A helicopter of 25 kg lands on two runners. Each runner lies fore and aft and is held by two feet.

1. Datum: the front foot's centre. The rear foot is 312 mm behind it.
2. Each foot grips the runner with two clamps bored 30 mm and 6 mm wide, centred 11 mm ahead of and behind the foot's centre. Their screws are tightened to only 0.6 N m.
3. So that the aircraft does not rock over, the runner must reach at least 120 mm ahead of the front foot and 70 mm behind the rear one.
4. In a landing on one side, 490 N may act at any point of it, the ends included.
5. End pieces will be made to suit whatever section is chosen.
6. It meets grass, gravel and stones in dry weather.
7. 48 a year.

The clamps ask for a round section of 30 mm, and the load bends it mostly at its longer overhang. A drawn 7075 tube does this with very little metal: it is sawn to length and painted, with no other work.

The tube is 533 mm long. It reaches 137 mm ahead of the front foot and 84 mm behind the rear one. With 490 N at the front end, the lever to the nearest clamp's edge is 123 mm, which makes 60 N m. A wall of 0.5 mm has a section modulus of 336 mm³, so the stress is 179 MPa, well under half of the alloy's yield. In the middle, between the feet, the same load makes only 38 N m.

The tube weighs about 70 g. Its thin wall can be dented by a sharp stone, but a replacement is one saw cut away. There are no holes, so nothing weakens it at the clamps.

CAD program (CadQuery, mm):

```python
"""Skid. Its front end lies on z = 0 and z runs aft, so the front foot's centre is at z = 137. SKID_FROM and SKID_TO are measured aft from the rotor's mast."""

import cadquery as cq

SKID_D = 30
TUBE_WALL = 0.5
SKID_FROM = -287
SKID_TO = 246
d = SKID_D
length = SKID_TO - SKID_FROM
wall = TUBE_WALL

result = cq.Workplane("XY").circle(d / 2).circle(d / 2 - wall).extrude(length)
```
